- One of two identical feet that stand a gripper's flat plate upright on a wrist servo. They clamp the plate between them.
- Datum: the servo's axis and the face of its output disc.
- The disc is 21 mm across, with M2 threads at 8 mm radius, one for each foot. M2 heads are 4 mm across. A domed centre screw, 5.7 mm across, stands 1 mm proud.
- The plate is 2 mm thick, centred on the axis, and starts 1.5 mm above the disc. It has M3 holes 6 mm to each side, 9.5 mm up.
- Above 18 mm the space belongs to the gripper's servo.
- Twist up to 1.0 N m; bending 0.15 N m with a load in the gripper.
- Indoors. 3,000 a year.

An L is enough: a leaf against the plate and a foot on the disc. I bend it from 2 mm aluminium 5052, 20 mm wide, which takes both M3 screws. The leaf is 14.5 mm high and stays below the gripper's servo.

The outside of the bend has a 4 mm radius. Two feet back to back therefore leave a hollow over the disc's middle, and the domed screw fits in it without a cut-out.

The foot's flat begins 5 mm from the plate's middle. The M2 head reaches in to 6 mm, so it sits flat. The hole's own edge is only 1.9 mm from the bend and would be pulled out of round, so the holes are drilled after bending.

At 1.0 N m the two M2 screws each take 1.0 / 0.016 = 62 N sideways. The corners are rounded, and the piece is tumbled and anodised black.

The model, in CadQuery:

```python
"""Wrist bracket. One of the pair that stands on the wrist's horn and clamps the claw plate."""

import cadquery as cq

M2_HOLE = 2.2
M3_HOLE = 3.2
DISC_HOLES = 16
ALU = 2
WRIST_W, WRIST_H, WRIST_FOOT, WRIST_HOLES, WRIST_HOLE_Z = 20, 14.5, 12, 12, 9.5

half, root = WRIST_W / 2, ALU / 2 + 2 * ALU
bracket = (
    cq.Workplane("YZ")
    .moveTo(ALU / 2, WRIST_H)
    .lineTo(ALU / 2, 2 * ALU)
    .tangentArcPoint((root, 0), relative=False)
    .lineTo(WRIST_FOOT, 0)
    .lineTo(WRIST_FOOT, ALU)
    .lineTo(root, ALU)
    .tangentArcPoint((ALU / 2 + ALU, 2 * ALU), relative=False)
    .lineTo(ALU / 2 + ALU, WRIST_H)
    .close()
    .extrude(half, both=True)
    .edges("|Y and >Z")
    .fillet(3)
    .edges("|Z and >Y")
    .fillet(5)
)
bracket = (
    bracket.copyWorkplane(cq.Workplane("XZ"))
    .pushPoints([(x, WRIST_HOLE_Z) for x in (-WRIST_HOLES / 2, WRIST_HOLES / 2)])
    .circle(M3_HOLE / 2)
    .cutThruAll()
    .copyWorkplane(cq.Workplane("XY"))
    .pushPoints([(0, DISC_HOLES / 2)])
    .circle(M2_HOLE / 2)
    .cutThruAll()
)

result = bracket
```
